- Front skin of a laboratory pressure injector's control panel; it covers the panel's screws and frames display and keys.
- Datum: the panel's centre point; x right, y up. The flat is 136 wide and reaches up to y = 60; knob rims begin at y = −50.
- Display: 88 x 52, centred at (0, 5).
- Round keys, 10 across: x = −57 at y = 30, 13, −4, −21; x = 57 at y = 31, 5, −21.
- Keys 20 x 8 at (±12, 42).
- Countersunk M3 screws to hide at (±58, −37) and (±58, 47).
- Keys stand 1 mm proud, and must not rub.
- Gloved fingers, alcohol, splashes.
- 250 a year.

I cut this from adhesive-backed PET film, 0.3 thick: it withstands alcohol, and lies flush in a shallow recess. A laser needs no die, which suits 250 a year.

The outline is 132 wide. It covers the four screws, whose heads would otherwise collect dirt, and stays 2 mm above the knobs. Its lower edge bows out by 3 mm and its upper by 2. The corners have radii of 16 below and 8 above, so there is no sharp tip where a fingernail could start to peel it.

Each key's opening is 0.3 larger all round, enough for the key to move without rubbing. The display's window is cut out at full size, so nothing lies over the glass.

The part in build123d (millimetres):

```python
"""Injector foil."""

from collections import namedtuple
from build123d import *

def span(size, middle=0):
    return middle - size / 2, middle + size / 2


def grid(xs, ys, z):
    return [(x, y, z) for x in xs for y in ys]


CUT = Mode.SUBTRACT
FOIL_T = 0.3
KEY_PLAY = 0.3
Panel = namedtuple("Panel", "foil window keys knobs screws board curves", defaults=[(8, 0, 0)])
HOOD_PANEL = Panel((span(132), span(100, 5)), (span(88), span(52, 5)),
                   [(-57, 30 - 17 * k, 10, 10) for k in range(4)] + [(57, y, 10, 10) for y in (31, 5, -21)] + [(x, 42, 20, 8) for x in (-12, 12)],
                   [(x, -62) for x in (-45, 0, 45)], grid(span(116), span(84, 5), 0), (span(128), (-74, 52)), (16, 3, 2))


def outline(points):
    """A face through corners (x, y); (x, y, r) is a rounded corner."""
    face = Face(Wire.make_polygon([p[:2] for p in points]))
    for x, y, r in (p for p in points if len(p) > 2 and p[2]):
        face = face.fillet_2d(r, [face.vertices().sort_by_distance((x, y, 0))[0]])
    return face if face.normal_at().Z > 0 else -face


def rounded(xs, ys, r=0):
    return outline([(xs[0], ys[0], r), (xs[1], ys[0], r), (xs[1], ys[1], r), (xs[0], ys[1], r)])


def prism(face, ends, plane=Plane.XY):
    """The face, laid on the plane and drawn out between two heights over it."""
    return Solid.extrude(plane.offset(ends[0]) * face, plane.z_dir * (ends[1] - ends[0]))


def grown(size, by):
    return [(a - by, b + by) for a, b in size]


def circle(spot, d):
    return Pos(*spot[:2]) * Face(Wire.make_circle(d / 2))


def key_faces(panel, by=0):
    return [circle((x, y), w + 2 * by) if w == h else rounded(*grown((span(w, x), span(h, y)), by), 2.5 + by) for x, y, w, h in panel.keys]


def foil_face(panel, by=0):
    ((left, right), (low, high)), (corner, sag, rise) = grown(panel.foil, by), panel.curves
    with BuildSketch() as foil:
        with BuildLine():
            for (a, b), bow in ((((right, low), (left, low)), sag), (((left, high), (right, high)), rise)):
                SagittaArc(a, b, bow) if bow else Line(a, b)
            for x in (left, right):
                Line((x, low), (x, high))
        make_face()
        for y, r in ((low, corner), (high, 8)):
            fillet([v for v in foil.vertices() if abs(v.Y - y) < 0.001], r + by)
    face = foil.sketch.face()
    return face if face.normal_at().Z > 0 else -face


panel = HOOD_PANEL

with BuildPart() as foil:
    add(prism(foil_face(panel), (0, FOIL_T)))
    add([prism(hole, (0, FOIL_T)) for hole in (rounded(*panel.window, 2.1), *key_faces(panel, KEY_PLAY), *(circle(spot, 9) for spot in panel.knobs))], mode=CUT)

result = foil.part
```
